- Closes the open side of one drag chain link over its cables; the user presses it in by thumb and removes it with a flat screwdriver, blade 0.5 × 3 mm.
- Needed: 2.45 million a year.
- Datum: middle of the bar's underside, which is the ceiling of the cable space. x runs along the chain, y across, z outward.
- The link's side plates stand at y = ±10 mm, with rebates to ±10.8 mm. Lips at y = ±10 mm overhang these from z = 1.0 mm, sloping 10°.
- Between the lips, a lug on each plate reaches in to y = ±7.5 mm. It is 1.8 mm high, 7.3 mm long at the bottom and 5.6 mm at the top.
- The link's pivots lie at x = −7.3 and +12.7 mm, z = −7.5 mm. Neighbouring links carry the same bar and fold 42° toward it.
- A tight cable pushes it outward with 57 N.
- Dry, 0 to 70 °C.

The bar must hold 57 N yet come out with a screwdriver, so the link's side plates do the springing and the bar stays a plain 2 mm plate. It is moulded flat in PA6-GF30. The tool parts at the tongues' tips, so it needs no slides.

With 57 N at the middle of a 20.7 mm span, the moment is 295 N mm and the stress about 35 MPa, against roughly 100 MPa for the moist material.

Two tongues at each end reach y = ±10.7 mm, 0.7 mm under the lips. Their tops slope 10° to match, and a 0.5 mm chamfer below leads them in. A notch between them fits the lug's 25° flanks, which centre the bar.

The notch runs 0.8 mm deeper than the lug. That leaves a 5.6 mm long slot with undercut edges, where the blade can lift the bar.

At 13.4 mm long, neighbouring bars, when centred, still clear each other by about 0.5 mm at full bend. Edges toward the cables are eased.

The part in build123d (millimetres):

```python
"""Crossbar."""

from math import radians, tan
from build123d import *

inner_width = 20
width = inner_width + 8
wall = 2
play = 0.2
edge_break = 0.3
recess_width, recess_depth = 4, 0.4  # sinks the gate mark below the bar's end face, clear of the next bar
bar_length = 13.4
bar_y = inner_width / 2 - play
barb = 0.7
tongue_y = inner_width / 2 + barb
tongue_tip, hold_angle = 0.8, 10  # the tongue's height at its tip and the slope of its top
lug_y, lug_angle = 7.5, 25  # the lugs' sloping flanks centre the bar and seat it
slot_length, slot_width = 5.6, 0.8  # for a screwdriver, between lug and bar
ease = 0.5  # edges that the cables pass over


def tongue_top(y):
    """Height of a tongue's sloping top above the crossbar's underside."""
    return tongue_tip + (tongue_y - y) * tan(radians(hold_angle))


def lug_section(low, high, gap):
    """The crossbar's notch between two heights above its underside, less a gap at each flank."""
    with BuildSketch() as section:
        with Locations((0, low)):
            Trapezoid(slot_length + 2 * ((wall - low) * tan(radians(lug_angle)) - gap), high - low, 90 - lug_angle, align=(Align.CENTER, Align.MIN))
    return section.sketch


with BuildPart() as bar:
    # Section with a tongue at each end, chamfered below as a lead-in
    with BuildSketch(Plane.YZ):
        Polygon((0, 0), (tongue_y - ease, 0), (tongue_y, ease), (tongue_y, tongue_tip), (bar_y, tongue_top(bar_y)), (bar_y, wall), (0, wall), align=None)
        mirror(about=Plane.YZ)
    extrude(amount=bar_length / 2, both=True)
    with BuildSketch(Plane.XZ) as side:
        Rectangle(bar_length, wall, align=(Align.CENTER, Align.MIN))
        chamfer(side.vertices().group_by(Axis.Y)[0], ease)
        fillet(side.vertices().group_by(Axis.Y)[-1], ease)
    extrude(amount=width / 2, both=True, mode=Mode.INTERSECT)

    # Notches for the lugs; each leaves a slot, undercut for the screwdriver's tip
    slot_y = lug_y - slot_width
    with BuildSketch(Plane.XZ.offset(slot_y), Plane.XZ.offset(-width / 2)):
        add(lug_section(0, wall, 0))
    extrude(amount=width / 2 - slot_y, mode=Mode.SUBTRACT)
    chamfer([e for e in bar.edges().filter_by(Axis.X).group_by(Axis.Z)[0] if abs(e.center().Y) < lug_y], edge_break)

    # Recess for the gate
    with BuildSketch():
        with Locations((bar_length / 2 - recess_depth, 0)):
            RectangleRounded(wall, recess_width, ease, align=(Align.MIN, Align.CENTER))
    extrude(amount=wall, mode=Mode.SUBTRACT)

result = bar.part
```
